Housing of an air-operated shut-off valve for acids. Heights are from the panel, radii from the upright axis, in mm.

- Flare ends (34.2 outside, 28.6 bore) join 62 either side, axis 27.2 up.
- Two M6 screws, 95.4 apart across the line.
- A PTFE poppet of radius 17 lifts 6.4; springs press it shut with about 1,100 N. Shut, the floor of its groove (radius 12.5 to 15.9) is at 46. Its rim's underside is at 57, with a slot 3 deep from 25.45 to 26.85 and a lip out to 28.35.
- An insert, the retainer, screws in (M62 x 2) and lands at 86.5. Its O-ring, 53 x 3 on a root of radius 26.75, seals in the neck at 68.4 to 72.4.
- A cap spigot of radius 40.6, with an O-ring at 103.8 to 106.5, enters from 108.5; eight 7 mm lugs under it mustn't turn. An M88 x 2 ring holds it against 4,400 N.
- 1/8-27 NPT ports: air above the insert, leaks from the rim's dry side.

Liquid and air reach 7 bar; liquid at 130 °C, 5.6 bar. 5,000 a year.

Acids and heat call for a fluoropolymer, and the shape for one that melts: PFA, injection moulded with side cores. Cutting 5,000 a year from block would waste most of the resin.

Walls stay near 4 mm. In the bowl, hoop stress is 0.7 x 24 / 4 = 4.2 MPa, against about 14 MPa yield at room temperature. Heat governs: at 130 °C it is 0.56 x 24 / 4 = 3.4 MPa, against about 6 MPa, a factor of 1.8. Inside the head, 24 ribs take the ring's pull down to the neck and keep the cap's lugs from turning.

Seat, ledge, tongue and the insert's stop are turned in one chucking, so they share an axis. The seat is a raised ring, 3 mm wide and 1.7 high, round a 25.4 mm orifice. A pillar and eight spokes beneath it carry the closing load to the wall.

The tongue is 1.5 mm wide for the rim's 1.4 mm slot, and the moat 1.4 mm for its 1.5 mm lip, so both grip. Open slots in the feet take the screws.

The model, in build123d:

```python
"""Body."""

from math import radians, sqrt, tan
from build123d import *

AXIS_Z = 27.2
CORE_DRAFT = tan(radians(0.6))
LEAD_W, LEAD_L = 0.6, 1.5  # lead-in wherever a seal is pushed home
BOWL_R, BOWL_Z = 28, 8.2
NECK_R, NECK_Z, NECK_TOP_R, NECK_TOP = 32.3, 50, 33.8, 73
HEAD_R = 44
HEAD_Z = 80
HEAD_THREAD_TOP = 106
HEAD_TOP = 108.5
ARM_R, ARM_END, PIPE_R, WELD_X = 18.7, 47, 17.1, 62
BEAD_R, BEAD_W = 18.5, 3  # arms are drawn as fused to the flare ends, with the bead; they are moulded longer by what the fusing melts
RIB_T, RIB_Z, RIB_LEAN, LONG_RIB_X, SHORT_RIB_X = 2.6, 34, 16, 17.5, 29
FOOT_W, FOOT_T, FOOT_KNEE, FOOT_TIP, LEG_SLOPE = 17.4, 2.8, 39, 53.6, 37
SLOT_W, SCREW_SPAN = 7.1, 95.4  # for M6 or 1/4 inch screws
ARROW_L, ARROW_W, ARROW_H = 16, 7, 0.5  # flow arrow on the back of the bowl
BOSS_R, AIR_Z, AIR_FACE = 7.7, 67.8, 50
TEST_X, TEST_Z, TEST_FACE = 11, 58.9, 46  # leak test port at the back, beside the way to the rear screw
NPT, NPT_TAPER = (10.24, 0.941, 8.7), 1 / 16
PORT_THREAD, PORT_HOLE, PORT_CHAMFER_D, PORT_FLOOR_R = 8, 11, 11.4, 33
PASSAGE_D, AIR_RISER_X, TEST_RISE = 2, 35, 2.7
ORIFICE_R, BORE_R, TUNNEL_R, RISER_R, CHAMBER_R, ELBOW_R = 12.7, 14.3, 13, 16.7, 24, 10.5
SEAT_Z, SEAT_W, SEAT_H, BRIDGE_Z = 46, 3, 1.7, 39
FLOOR_T, FLOOR_FALLS = 3.6, (7, 30)  # degrees, on the inlet and on the outlet side
VANE_T, VANE_TOP, VANE_END = 3.4, 52.5, 29
PILLAR_T, SPOKE_T, SPOKES, SPOKE_FROM, SPOKE_TO = 2.6, 3.2, 4, 40, 130
LEDGE_R, LEDGE_Z, TONGUE_R, TONGUE_W, TONGUE_H, MOAT_R, MOAT_Z = CHAMBER_R + 0.2, 57, 25.4, 1.5, 3, 28.3, 52.5
POCKET_R, POCKET_TOP, NECK_BORE_R, NECK_BORE_TOP = 28.5, 61.5, 29, 73
LOCK_R, LOCK_PITCH, LOCK_RELIEF_Z, LOCK_Z, LOCK_TOP, LOCK_BOSS_R = 31, 2, 76, 78, 86.5, 33.8  # M62 x 2
SOCKET_R, SOCKET_Z, HEAD_FLOOR, HEAD_RIBS, HEAD_RIB_T, HEAD_RIB_R = 40.7, 100, 82.5, 24, 2, 38
RING_R = 48
FLANGE_R = 42.8
ALONG_X = Plane((0, 0, AXIS_Z), x_dir=(0, 0, 1), z_dir=(0, 1, 0))
PORT_AXIS = Axis((0, 0, AXIS_Z), (1, 0, 0))
AIR_PORT = Plane((AIR_FACE, 0, AIR_Z), z_dir=(1, 0, 0))
TEST_PORT = Plane((TEST_X, TEST_FACE, TEST_Z), z_dir=(0, 1, 0))
TEST_PASSAGE = Plane((TEST_X, sqrt(PORT_FLOOR_R ** 2 - TEST_X ** 2), TEST_Z + TEST_RISE), z_dir=TEST_PORT.z_dir)
PORTS, TEST_PASSAGE_L = [AIR_PORT, TEST_PORT], 6


def slope(angle):
    return tan(radians(angle))


def section(*corners, plane=Plane.XZ):
    """A closed outline through (radius, height) corners; a third number rounds that corner."""
    with BuildSketch(plane) as sketch:
        Polygon(*[corner[:2] for corner in corners], align=None)
        for u, v, radius in (corner for corner in corners if len(corner) == 3):
            fillet(sketch.vertices().sort_by_distance((u, v, 0))[0], radius)
    return sketch.sketch


def band(r0, r1, z, height):
    return section((r0, z), (r1, z), (r1, z + height), (r0, z + height))


def rib(outline, thickness, toward):
    """A radial rib that thins to thickness at its top (toward 1) or at its bottom (toward -1)."""
    box = outline.bounding_box()
    low, high = [thickness / 2 + box.size.Z * CORE_DRAFT, thickness / 2][::toward]
    with BuildPart() as part:
        extrude(outline, thickness, both=True)
        taper = section((-low, box.min.Z), (low, box.min.Z), (high, box.max.Z), (-high, box.max.Z), plane=Plane.YZ)
        extrude(taper, RING_R, both=True, mode=Mode.INTERSECT)
    return part.part


def floor(below=0):
    """All that lies under the chamber's floor, which falls so that the ring room empties into the outlet arm."""
    ridge, (gentle, steep) = AXIS_Z + 0.4 - below, FLOOR_FALLS
    with BuildPart() as part:
        extrude(section((-BOWL_R, 0), (BOWL_R, 0), (BOWL_R, ridge - BOWL_R * slope(steep) - below / 3), (0, ridge),
                        (-BOWL_R, ridge + BOWL_R * slope(gentle))), BOWL_R, both=True)
    return part.part


def vane():
    """It stands where the two halves of the flow meet, and hangs the seat's outlet side on the wall, so that the seat stays level."""
    root, wall = RISER_R - 1, CHAMBER_R + 1
    half, lean = VANE_T / 2, VANE_TOP * CORE_DRAFT
    with BuildPart() as part:
        for z, y in ((BOWL_Z, half + lean), (VANE_TOP, half)):
            side = [(root, y), (CHAMBER_R + 0.5, y - 0.3), (VANE_END, y - 1.2)]
            add(section(*side, *[(u, -v) for u, v in side[::-1]], plane=Plane.XY.offset(z)))
        loft(ruled=True)
        extrude(section((root, BOWL_Z + 3), (wall, BOWL_Z + 3), (VANE_END, AXIS_Z + BORE_R), (wall, SEAT_Z), (wall, VANE_TOP),
                        (root, SEAT_Z - 2 * SEAT_H)), VANE_T, both=True, mode=Mode.INTERSECT)
    return part.part


def inlet():
    """The passage of the left arm, which ends round under the seat."""
    wall = CHAMBER_R - 3
    with BuildPart() as room:
        revolve(section((0, -WELD_X), (BORE_R, -WELD_X), (BORE_R - (WELD_X - wall) * CORE_DRAFT, -wall), (TUNNEL_R + 0.1, -ELBOW_R),
                        (TUNNEL_R - 0.2, TUNNEL_R, ELBOW_R), (0, TUNNEL_R), plane=ALONG_X), PORT_AXIS)
        # Its roof drops, to leave a deep bridge under the seat
        extrude(section((-BOWL_R, AXIS_Z + BORE_R), (-ORIFICE_R, BRIDGE_Z), (ORIFICE_R, BRIDGE_Z - 1), (0, NECK_Z)),
                BOWL_R, both=True, mode=Mode.SUBTRACT)
    return room.part


def outlet():
    start = RISER_R + 1.5
    with BuildPart() as room:
        revolve(section((0, start), (BORE_R - (WELD_X - start) * CORE_DRAFT, start), (BORE_R, WELD_X), (0, WELD_X),
                        plane=ALONG_X), PORT_AXIS)
        add([floor(), vane()], mode=Mode.SUBTRACT)
    return room.part


def chamber(stock):
    """The orifice, and the ring room round the seat's riser."""
    lean, ledge, seat, shoulder = LEDGE_Z * CORE_DRAFT, LEDGE_Z + stock, SEAT_Z + stock, SEAT_Z - SEAT_H
    with BuildPart() as room:
        revolve(section((RISER_R + lean, 0), (LEDGE_R - lean, 0), (LEDGE_R, ledge), (0, ledge), (0, seat),
                        (ORIFICE_R + SEAT_W, seat), (ORIFICE_R + SEAT_W, shoulder), (RISER_R, shoulder)))
        add(floor(), mode=Mode.SUBTRACT)
        with BuildSketch(Plane.YZ), Locations((0, AXIS_Z)):
            Circle(RISER_R)
        extrude(amount=-BOWL_R, mode=Mode.SUBTRACT)
        add(vane(), mode=Mode.SUBTRACT)
        revolve(section((0, AXIS_Z), (ORIFICE_R - 0.2, AXIS_Z), (ORIFICE_R, seat), (0, seat)))
    return room.part


def underside():
    """The hollow under the floor, round the inlet's elbow."""
    keel = [(0, AXIS_Z - RISER_R), (RISER_R - 0.2, AXIS_Z - RISER_R, RISER_R - 1), (RISER_R + 0.3, LEDGE_Z), (0, LEDGE_Z)]
    foot, lean = BOWL_Z + 0.5, AXIS_Z * CORE_DRAFT
    with BuildPart() as support:
        extrude(section(*keel, plane=Plane.YZ), BOWL_R, dir=(-1, 0, 0))
        revolve(section(*keel), revolution_arc=90)
        # The riser runs on down as a pillar, and spokes carry the springs' load from it to the wall
        revolve(section((RISER_R - PILLAR_T, foot), (RISER_R, foot), (RISER_R + lean, AXIS_Z), (RISER_R - PILLAR_T - lean, AXIS_Z)))
        with PolarLocations(0, SPOKES, SPOKE_FROM, SPOKE_TO - SPOKE_FROM, endpoint=True):
            add(rib(band(RISER_R - 1, BOWL_R, foot + 0.5, AXIS_Z), SPOKE_T, -1))
        mirror(about=Plane.XZ)
    with BuildPart() as room:
        revolve(section((0, 0), (CHAMBER_R + 0.2, 0), (CHAMBER_R - 0.4, NECK_Z), (0, NECK_Z)))
        add(floor(FLOOR_T), mode=Mode.INTERSECT)
        revolve(band(0, RISER_R - 1, 0, AXIS_Z))
        add(support.part, mode=Mode.SUBTRACT)
    return room.part


def port_core(port):
    with BuildPart() as room:
        with BuildSketch(port.offset(-CHAMBER_R)):
            Circle(NPT[2] / 2 - 0.35)
        extrude(amount=WELD_X, taper=-0.6)
        revolve(band(0, PORT_FLOOR_R, 0, HEAD_Z), mode=Mode.SUBTRACT)
    return room.part


def air_riser():
    """The air rises from its port into the head, which the ring girds, so that none acts on the neck."""
    with BuildPart() as room:
        with BuildSketch(Plane.XY.offset(AIR_Z)), Locations((AIR_RISER_X, 0)):
            SlotOverall(2.5 * PASSAGE_D, PASSAGE_D, 90)
        extrude(amount=LOCK_TOP + 1 - AIR_Z, taper=-0.6)
    return room.part


def foot_block():
    """Both feet, solid down to the base."""
    half = FOOT_W / 2
    with BuildPart() as block:
        extrude(section((0, 0), (FOOT_TIP, 0), (FOOT_TIP, FOOT_T - 0.3, 0.8), (FOOT_KNEE, FOOT_T, 1.5),
                        (0, FOOT_T + FOOT_KNEE * slope(LEG_SLOPE)), plane=Plane.YZ), FOOT_W, both=True)
        plan = section((-half - 0.6, 0), (half + 0.6, 0), (half, FOOT_TIP, 1), (-half, FOOT_TIP, 1), plane=Plane.XY)
        extrude(plan, NECK_Z, both=True, mode=Mode.INTERSECT)
        split(bisect_by=Plane.ZX.offset(CHAMBER_R - 3))
        mirror(about=Plane.XZ)
    return block.part


def feet():
    """Two sloping legs, each with a web beneath it and a slotted pad."""
    heel = FOOT_KNEE - 1
    rise = heel * slope(LEG_SLOPE)
    web = rib(section((CHAMBER_R + 1, 0), (FOOT_KNEE, 0), (CHAMBER_R + 0.5, BOWL_Z + 3)), RIB_T, -1)
    with BuildPart() as pair:
        add(foot_block())
        extrude(section((-heel, 0), (heel, 0), (0, rise), plane=Plane.YZ), FOOT_W, both=True, mode=Mode.SUBTRACT)
        with PolarLocations(0, 2, 90):
            add(web)
        with BuildSketch(), PolarLocations(FOOT_TIP, 2, 90):
            SlotCenterToCenter(2 * FOOT_TIP - SCREW_SPAN, SLOT_W)
        extrude(amount=FOOT_T, mode=Mode.SUBTRACT)
    return pair.part


def blade(thickness):
    """Corners of a rib's plan, drafted both ways from the parting plane."""
    root = thickness / 2 + HEAD_R / 2 * CORE_DRAFT
    tip = thickness - root
    return [(root, 0), (tip, HEAD_R), (-tip, HEAD_R), (-root, 0), (-tip, -HEAD_R), (tip, -HEAD_R)]


def gussets():
    """Ribs up the outside of the bowl and the neck; they lie along the way in which the mould's splits open."""
    top = BOWL_R + (HEAD_Z - RIB_Z) * slope(RIB_LEAN)
    with BuildPart() as part:
        with BuildSketch(), GridLocations(LONG_RIB_X, 0, 3, 1):
            Polygon(*blade(RIB_T))
        with BuildSketch(Plane.XY.offset(NECK_Z + 1)):
            with GridLocations(2 * SHORT_RIB_X, 0, 2, 1):
                Polygon(*blade(RIB_T - 0.6))
            Rectangle(HEAD_R, RIB_T, align=(Align.MAX, Align.CENTER))
        extrude(amount=HEAD_Z)
        revolve(section((0, RIB_Z), (BOWL_R - 0.1, RIB_Z), (top, HEAD_Z), (0, HEAD_Z)), mode=Mode.INTERSECT)
    return part.part


def flow_arrow():
    tip, barb, shaft = ARROW_L / 2, ARROW_W / 2, ARROW_W / 6
    half = [(-tip, shaft), (tip - ARROW_W, shaft), (tip - ARROW_W, barb)]
    with BuildPart() as arrow:
        extrude(section(*[(x, AXIS_Z - z) for x, z in half], (tip, AXIS_Z), *[(x, AXIS_Z + z) for x, z in half[::-1]]),
                NECK_R, dir=(0, 1, 0))
        revolve(band(BOWL_R - 1, BOWL_R + ARROW_H, 0, NECK_Z), mode=Mode.INTERSECT)
    return arrow.part


def neck_bores(stock=0):
    """Corners of the bores for the retainer's seal and for its thread, which clears that seal."""
    minor, top = LOCK_R - LOCK_PITCH / 2, stock / 2
    return [(NECK_BORE_R - stock, POCKET_TOP + 0.5), (NECK_BORE_R - top, NECK_BORE_TOP),
            (minor - stock / 3, NECK_BORE_TOP + 2), (minor, LOCK_TOP + stock)]


def body_blank(stock=0):
    """The body without its inside threads; stock is what the mould leaves on the sealing faces."""
    ledge, tongue, moat = LEDGE_Z + stock, TONGUE_R - stock, TONGUE_R + TONGUE_W
    with BuildPart() as body:
        revolve(section((0, 0), (ARM_R, 0), (ARM_R, ARM_END, 0.8), (PIPE_R, ARM_END + 0.3), (PIPE_R, WELD_X - BEAD_W),
                        (BEAD_R, WELD_X - BEAD_W, 1.3), (BEAD_R, WELD_X, 1.3), (0, WELD_X), plane=ALONG_X), PORT_AXIS)
        mirror(about=Plane.YZ)
        revolve(section((0, BOWL_Z), (BOWL_R, BOWL_Z, 3), (BOWL_R, NECK_Z - 2.5), (NECK_R, NECK_Z, 1.5),
                        (NECK_TOP_R, NECK_TOP), (HEAD_R, HEAD_Z), (HEAD_R, HEAD_THREAD_TOP),
                        (FLANGE_R, HEAD_THREAD_TOP + 0.7), (FLANGE_R, HEAD_TOP), (0, HEAD_TOP)))
        add([gussets(), feet(), flow_arrow()])
        for port in PORTS:
            with BuildSketch(port):
                Circle(BOSS_R)
            extrude(amount=-CHAMBER_R, taper=-0.6)
        # Wall round the air's riser
        with Locations((AIR_RISER_X - 1, 0, LOCK_RELIEF_Z)):
            Cylinder(2.5 * PASSAGE_D, BOSS_R)
        # Inside; the moat has no draft where it grips the diaphragm's lip
        revolve(section((0, ledge), (tongue, ledge), (tongue, ledge + TONGUE_H), (moat, ledge + TONGUE_H),
                        (moat, ledge), (moat + 0.1, MOAT_Z), (MOAT_R - 0.1, MOAT_Z), (MOAT_R, LEDGE_Z),
                        (MOAT_R, LEDGE_Z + TONGUE_H), (MOAT_R + 0.05, POCKET_TOP), *neck_bores(stock),
                        (LOCK_BOSS_R, LOCK_TOP + stock), (LOCK_BOSS_R + 0.1, LOCK_Z - 0.9), (SOCKET_R - 0.7, HEAD_FLOOR, 1),
                        (SOCKET_R - 0.5, SOCKET_Z), (SOCKET_R - stock, SOCKET_Z), (SOCKET_R - stock / 2, HEAD_TOP - LEAD_L),
                        (SOCKET_R + LEAD_W, HEAD_TOP), (0, HEAD_TOP)), mode=Mode.SUBTRACT)
        # Ribs carry the ring's pull from the head down to the neck, and key the cap
        with PolarLocations(0, HEAD_RIBS, 180 / HEAD_RIBS):
            add(rib(section((LOCK_BOSS_R - 1, LOCK_RELIEF_Z), (SOCKET_R + 1, HEAD_FLOOR - 1), (SOCKET_R + 1, SOCKET_Z - 0.5),
                            (HEAD_RIB_R, SOCKET_Z - 0.5), (LOCK_BOSS_R + 1, LOCK_TOP - 0.5), (LOCK_BOSS_R - 1, LOCK_TOP - 0.5)),
                    HEAD_RIB_T, 1))
        for room in (chamber(stock), inlet(), outlet(), underside(), air_riser(), *map(port_core, PORTS)):
            add(room, mode=Mode.SUBTRACT)
    return body.part


with BuildPart() as body:
    add(body_blank())
    revolve(band(0, POCKET_R, LEDGE_Z + TONGUE_H, POCKET_TOP - LEDGE_Z), mode=Mode.SUBTRACT)
    revolve(band(0, LOCK_R, LOCK_RELIEF_Z, LOCK_TOP - LOCK_RELIEF_Z), mode=Mode.SUBTRACT)
    with Locations(*PORTS):
        CounterSinkHole(NPT[2] / 2, PORT_CHAMFER_D / 2, PORT_HOLE, 90)
        Cone((NPT[0] - NPT_TAPER * PORT_THREAD) / 2, NPT[0] / 2, PORT_THREAD,
             align=(Align.CENTER, Align.CENTER, Align.MAX), mode=Mode.SUBTRACT)
    with Locations(TEST_PASSAGE):
        Hole(PASSAGE_D / 2, TEST_PASSAGE_L)

result = body.part
```
